- Closes the top of an air cylinder, guides its rod and carries the unit on a conveyor plate. Heights run from the top face.
- Plate: 19 mm down; four M12 socket screws on a 110 mm square, heads on top; 155 mm square available.
- Barrel: end face 19 mm down, bore 80 H8, M10 threads on a 72 mm square, two 5 mm air passages at x = 47.5, y = ±8.5.
- Rod 50 f7 with bush 50 x 55 x 40, U-cup 50 x 58 x 5, and a wiper under a pressed ring (64 mm, 5 deep; lip 70 mm, 1 deep).
- Piston stops 55 mm down.
- Guide rod 12 mm with M8 end, 42 mm off axis, at any of four quarters; 575 N sideways, 60 mm up.
- Stop bolt M8 x 20 in another of these quarters, on a washer whose 11.9 mm pilot goes 6 mm down.
- Two G1/8 ports in the edge at +x.
- 10 bar; 6,000 N sideways, 140 mm up.
- 1,500 a year.

One piece has to be mounting plate, cylinder cover and rod guide. From solid it would be mostly chips, so at 1,500 a year I cast it in a gravity die from A356, heat treat to T6 and machine the fits.

The plate is 138 mm square, which leaves 4 mm of rim outside the 20 mm counterbores for the M12 heads. With the G1/8 ports at mid-thickness, 4.6 mm of metal remains above and below their threads. A 79.9 mm spigot reaches 36 mm into the barrel and holds all but the top 5 mm of the bush. A slot across its end lets air past the resting piston.

The U-cup sits in a closed groove, so the flange takes the air pressure and the pressed ring does not. The guide rod brings 575 × 60 = 34.5 N m. Four reamed sockets, 12 mm wide and 8 mm deep, take that bending and keep it off the M8 threads below.

The part in build123d (millimetres):

```python
"""Flange."""

import math
from build123d import *

def sin(degrees):
    return math.sin(math.radians(degrees))


def cos(degrees):
    return math.cos(math.radians(degrees))


def polar(radius, degrees):
    return radius * cos(degrees), radius * sin(degrees)


EDGE = 0.5  # broken edges and lead-ins
BORE = 80
ROD_D = 50
FLANGE_W, FLANGE_T, FLANGE_R = 138, 19, 7
MOUNT_PITCH, MOUNT_D, MOUNT_SINK_D, MOUNT_SINK = 110, 13, 20, 6  # for ISO 4762 M12
SCREW_PITCH, SCREW_CLEAR_D, SCREW_SINK_D, SCREW_SINK = 72, 11, 17.5, 11  # for ISO 4762 M10
GUIDE_R, GUIDE_D, GUIDE_MOUTH = 42, 12, 0.3  # four reamed sockets for guide rod and stop bolt
GUIDE_SOCKET, GUIDE_THREAD, GUIDE_TAP, GUIDE_DRILL = 8, 8, 21.5, 23.5  # tapped through below the socket, outside the seals
SPIGOT_D, SPIGOT_L = 79.9, 36
SPIGOT_END = -FLANGE_T - SPIGOT_L
COVER_GROOVE_D, COVER_GROOVE_W = 76, 3.4  # for O-ring 75 x 2.5
SPIGOT_GROOVE_Z = -30  # its lower wall
RING_D = 70
RING_T = 5
RING_SEAT_D = 64
RING_LIP = 1
ROD_SEAL_GROOVE = (58, -12.5, 5.7)
ROD_CLEAR_D = 50.6
BUSH_D = 55
BUSH_TOP = -14
PORT_THREAD = 9.728
PORT_CORE = 8.8
PORT_Y, PORT_Z, PORT_TAP, PORT_DRILL = 8.5, -9.5, 9, 11  # depths
MARK_Y, MARK_Z, MARK_D = 18.5, -11, 2.5  # a dimple beside each port
PASSAGE_X, PASSAGE_D = 47.5, 5
PASSAGE_SEAT_D, PASSAGE_SEAT = 10, 1.15  # for O-ring 7 x 1.5
AIR_GROOVE_W, AIR_GROOVE = 4, 1.5  # lets the air past a cushion that the piston rests on


def half_section(points):
    with BuildSketch(Plane.XZ) as section:
        with BuildLine():
            Polyline([(d / 2, z) for d, z in points], close=True)
        make_face()
    return section.sketch


def groove_section(groove, to_d):
    d, z, width = groove
    return half_section([(d, z), (to_d, z), (to_d, z + width), (d, z + width)])


def drilling(d, depth, plane, point=140):
    """Half section of a blind hole that goes into the plane, with the drill's point."""
    tip = d / 2 * cos(point / 2) / sin(point / 2)
    return plane.location * half_section([(0, 0), (d, 0), (d, -depth), (0, -depth - tip)])


def tapping(thread, tapped, core, drilled, plane):
    """Half section of a blind tapped hole that goes into the plane."""
    tip = core / 2 * cos(70) / sin(70)
    return plane.location * half_section([(0, 0), (thread, 0), (thread, -tapped), (core, -tapped), (core, -drilled), (0, -drilled - tip)])


def normal(plane):
    return Axis(plane.origin, plane.z_dir)


def square(pitch):
    return [(x * pitch / 2, y * pitch / 2) for x, y in ((1, 1), (-1, 1), (-1, -1), (1, -1))]


GUIDE_HOLES = [polar(GUIDE_R, 90 * k) for k in range(4)]
FLANGE_UPPER_BORE = [(RING_D, 0), (RING_D, -RING_LIP), (RING_SEAT_D + 2 * EDGE, -RING_LIP), (RING_SEAT_D, -RING_LIP - EDGE),
                     (RING_SEAT_D, -RING_T), (ROD_CLEAR_D, -RING_T)]
FLANGE_LOWER_BORE = [(BUSH_D + 1, SPIGOT_END), (BUSH_D, SPIGOT_END + 1), (BUSH_D, BUSH_TOP), (ROD_CLEAR_D, BUSH_TOP)]
SPIGOT = [(SPIGOT_D - 2, SPIGOT_END), (SPIGOT_D, SPIGOT_END + 2), (SPIGOT_D, -FLANGE_T)]
SPIGOT_GROOVE = (COVER_GROOVE_D, SPIGOT_GROOVE_Z, COVER_GROOVE_W)
PORT_DEPTH = FLANGE_W / 2 - PASSAGE_X + PASSAGE_D / 2

with BuildPart() as flange:
    with BuildSketch():
        RectangleRounded(FLANGE_W, FLANGE_W, FLANGE_R)
    extrude(amount=-FLANGE_T)
    chamfer(flange.edges().filter_by(Plane.XY), EDGE)
    revolve(half_section([(0, SPIGOT_END), *SPIGOT, (0, -FLANGE_T)]), Axis.Z)
    revolve(groove_section(SPIGOT_GROOVE, BORE), Axis.Z, mode=Mode.SUBTRACT)
    revolve(half_section([(0, 0), *FLANGE_UPPER_BORE, *FLANGE_LOWER_BORE[::-1], (0, SPIGOT_END)]), Axis.Z, mode=Mode.SUBTRACT)
    revolve(groove_section(ROD_SEAL_GROOVE, ROD_D), Axis.Z, mode=Mode.SUBTRACT)
    with Locations((0, 0, SPIGOT_END)):
        Box(2 * BORE, AIR_GROOVE_W, 2 * AIR_GROOVE, mode=Mode.SUBTRACT)
    with Locations(square(MOUNT_PITCH)):
        CounterBoreHole(MOUNT_D / 2, MOUNT_SINK_D / 2, MOUNT_SINK, FLANGE_T)
        CounterSinkHole(MOUNT_D / 2, MOUNT_SINK_D / 2 + EDGE, FLANGE_T, 90)
    with Locations(Plane((0, 0, -FLANGE_T), z_dir=(0, 0, -1))):  # the mounting holes' lower mouths
        with Locations(square(MOUNT_PITCH)):
            CounterSinkHole(MOUNT_D / 2, MOUNT_D / 2 + EDGE, FLANGE_T, 90)
    with Locations(square(SCREW_PITCH)):
        CounterBoreHole(SCREW_CLEAR_D / 2, SCREW_SINK_D / 2, SCREW_SINK, FLANGE_T)
        CounterSinkHole(SCREW_CLEAR_D / 2, SCREW_SINK_D / 2 + EDGE, FLANGE_T, 90)
    for x, y in GUIDE_HOLES:
        face = Plane((x, y, 0))
        revolve(tapping(GUIDE_THREAD, GUIDE_TAP, 6.8, GUIDE_DRILL, face), normal(face), mode=Mode.SUBTRACT)
    with Locations(GUIDE_HOLES):
        CounterSinkHole(GUIDE_D / 2, GUIDE_D / 2 + GUIDE_MOUTH, GUIDE_SOCKET, 90)
    for side in (-1, 1):
        face = Plane((FLANGE_W / 2, side * PORT_Y, PORT_Z), z_dir=(1, 0, 0))
        revolve(tapping(PORT_THREAD, PORT_TAP, PORT_CORE, PORT_DRILL, face), normal(face), mode=Mode.SUBTRACT)
        revolve(drilling(PASSAGE_D, PORT_DEPTH, face), normal(face), mode=Mode.SUBTRACT)
        with Locations(face):
            CounterSinkHole(PORT_CORE / 2, PORT_THREAD / 2 + EDGE, PORT_TAP, 90)
        face = Plane((FLANGE_W / 2, side * MARK_Y, MARK_Z), z_dir=(1, 0, 0))
        revolve(face.location * half_section([(0, 0), (MARK_D, 0), (0, -MARK_D / 2)]), normal(face), mode=Mode.SUBTRACT)
        face = Plane((PASSAGE_X, side * PORT_Y, -FLANGE_T), z_dir=(0, 0, -1))
        revolve(drilling(PASSAGE_D - 1, FLANGE_T + PORT_Z, face), normal(face), mode=Mode.SUBTRACT)
        with Locations(face):
            Hole(PASSAGE_SEAT_D / 2, PASSAGE_SEAT)

result = flange.part
```
